Design the cutting blade of a small robotic mulching mower that works almost daily on public lawns. Long intervals between changes matter more than the lowest power.
- Datum: motor axis at the blade's lower face, z up, mm.
- From above, a flange 40 across bears on it, with a spigot of 12, 1.8 long, and two driving pins of 4 at ±14 from the axis. From below, a plate 40 across clamps it.
- The clamped thickness is 2.
- A shield's skirt surrounds it at an inner radius of 98. Keep at least 6 clear.
- Cut at least 165 wide.
- The motor turns either way, at 4,000 rpm, with 0.14 N m, or 0.27 at peak.
- Wet grass, sand, now and then a stone.
- 4,000 a year for new mowers.

Since the motor can reverse, I give the blade edges on both sides of each arm: four arms, eight edges, and twice the time before a change. It is 180 mm across, which leaves 8 mm to the shield.

Stainless 420 hardens and resists wet grass. It is laser-cut from 2 mm sheet, hardened, tempered for toughness because of stones, then ground. The arms widen from 22 mm at the tip towards the middle, with a radius of 22 between them, so no sharp corner starts a crack there. At a tip speed of 38 m/s the pull at an arm's root is only about 7,700 × 38² / 2 = 5.6 MPa; knocks count, not spin.

Only the outer 42 mm of each arm is sharpened, at 25°, with a land of 0.3 mm that keeps the edge from chipping. If a bevel ended towards the middle in a square step, that would be up to 1.7 mm deep, and its sharp inner corner could start a crack when a stone hits the arm. So each bevel runs out there in a curve of 10 mm radius, which takes about 5 mm more of the arm's length. The centre hole is 12.3 for the spigot. The pin holes are 4.4, so the spigot alone centres the blade.

CAD program (build123d, mm):

```python
"""Blade. The motor axis is at x = y = 0; the blade's lower face, the brief's datum, is at z = 25 here."""

import math
from build123d import *

BLADE_R = 90
BLADE_Z = 25
BLADE_T = 2
MOUNT_PILOT = 12
PIN_PCD = 28


def tan(degrees):
    return math.tan(math.radians(degrees))


def polar(r, degrees):
    return r * math.cos(math.radians(degrees)), r * math.sin(math.radians(degrees))


def grown(plan, grow=0):
    """The plan, anticlockwise, grown all round."""
    if sum(a[0] * b[1] - a[1] * b[0] for a, b in zip(plan, plan[1:] + plan[:1])) < 0:
        plan = plan[::-1]
    points, corners = [Vector(p[:2]) for p in plan], []
    for k, point in enumerate(points):
        u, v = (point - points[k - 1]).normalized(), (points[(k + 1) % len(plan)] - point).normalized()
        tip = point + Vector(u.Y + v.Y, -u.X - v.X) * (grow / (1 + u.dot(v)))
        corners.append((tip.X, tip.Y, max(plan[k][2] + math.copysign(1, u.cross(v).Z) * grow, 0.4) if plan[k][2:] and plan[k][2] else 0))
    return corners


def outline(plan, grow=0, z=0):
    """The plan at height z with its corners rounded."""
    plan = grown(plan, grow)
    points, corners, edges = [Vector(x, y, z) for x, y, _ in plan], [], []
    for k, tip in enumerate(points):
        u, v, r = (tip - points[k - 1]).normalized(), (points[(k + 1) % len(plan)] - tip).normalized(), plan[k][2]
        half = math.acos(min(u.dot(v), 1)) / 2
        corners.append((tip - u * r * math.tan(half), tip + (v - u).normalized() * r * (1 / math.cos(half) - 1), tip + v * r * math.tan(half)) if r else (tip,))
    for corner, after in zip(corners, corners[1:] + corners[:1]):
        if len(corner) == 3:
            edges.append(Edge.make_three_point_arc(*corner))
        edges.append(Edge.make_line(corner[-1], after[0]))
    return Wire(edges)


def ruled(*wires):
    """A straight loft through outlines, with true planes where its sides are flat."""
    solid = Solid.make_loft(wires, ruled=True)
    faces = []
    for face in solid.faces():
        corners = [edge @ 0 for edge in face.outer_wire().order_edges()] if face.geom_type == GeomType.BSPLINE else []
        flat = len(corners) == 4 and all(abs(e.length - (e @ 1 - e @ 0).length) < 1e-7 for e in face.edges())
        flat = flat and abs((corners[1] - corners[0]).cross(corners[2] - corners[0]).normalized().dot(corners[3] - corners[0])) < 1e-7
        faces.append(Face(Wire.make_polygon(corners)) if flat else face)
    return Solid(Shell(faces)) if any(f.geom_type == GeomType.BSPLINE for f in solid.faces()) else solid


def drafted(plan, root, tip, grow=0, draft=1):
    """A solid that narrows by the draft from the height root to the height tip."""
    if not draft:
        return Solid.extrude(Face(outline(plan, grow, root)), (0, 0, tip - root))
    return ruled(outline(plan, grow, root), outline(plan, grow - abs(tip - root) * tan(draft), tip))


def peg(at, root, tip, d, draft=0.5):
    """A boss or cored hole that has the diameter d at its tip."""
    base, high = Plane((*at, root), z_dir=(0, 0, tip - root)), abs(tip - root)
    return Solid.make_cone(d / 2 + high * tan(draft), d / 2, high, base) if draft else Solid.make_cylinder(d / 2, high, base)


PINS = [polar(PIN_PCD / 2, a) for a in (90, 270)]
BLADE_PLAN = [(x * c - y * s, x * s + y * c, r) for c, s in ((1, 0), (0, 1), (-1, 0), (0, -1)) for x, y, r in ((BLADE_R - 0.7, -11, 0), (BLADE_R - 0.7, 11, 0), (17, 17, 22))]
BEVEL, BEVEL_FROM, BEVEL_LAND = 25, 48, 0.3
BEVEL_END_R = 10  # each bevel runs out towards the middle in this radius, so that no sharp inner corner starts a crack


def blade_edges():
    """The eight cutting edges, each with the metal on its left; the blade runs both ways."""
    edges = []
    for k in range(4):
        root_before, lower, upper, root_after = (Vector(*BLADE_PLAN[(3 * k + i) % 12][:2]) for i in (-1, 0, 1, 2))
        inner, outer = (BEVEL_FROM - 17) / (BLADE_R - 17), 1.03
        edges += [(root_before + (lower - root_before) * inner, root_before + (lower - root_before) * outer), (root_after + (upper - root_after) * outer, root_after + (upper - root_after) * inner)]
    return edges


with BuildPart() as blade:
    add(drafted(BLADE_PLAN, BLADE_Z, BLADE_Z + BLADE_T, draft=0))
    add([peg(at, BLADE_Z, BLADE_Z + BLADE_T, d, 0) for at, d in [((0, 0), MOUNT_PILOT + 0.3), *((at, 4.4) for at in PINS)]], mode=Mode.SUBTRACT)
    for a, b in blade_edges():
        r, long = BEVEL_END_R, (b - a).length
        slope = Plane((b.X, b.Y, BLADE_Z + BEVEL_LAND), x_dir=a - b, z_dir=Vector(0, 0, 1).cross((b - a).normalized()) + Vector(0, 0, tan(BEVEL)))
        add(slope * drafted([(-r, 0, r), (long + r, 0, r), (long + r, r + 2, 0), (-r, r + 2, 0)], -1, 6, draft=0), mode=Mode.SUBTRACT)  # the curve at its outer end lies beyond the tip

result = blade.part
```
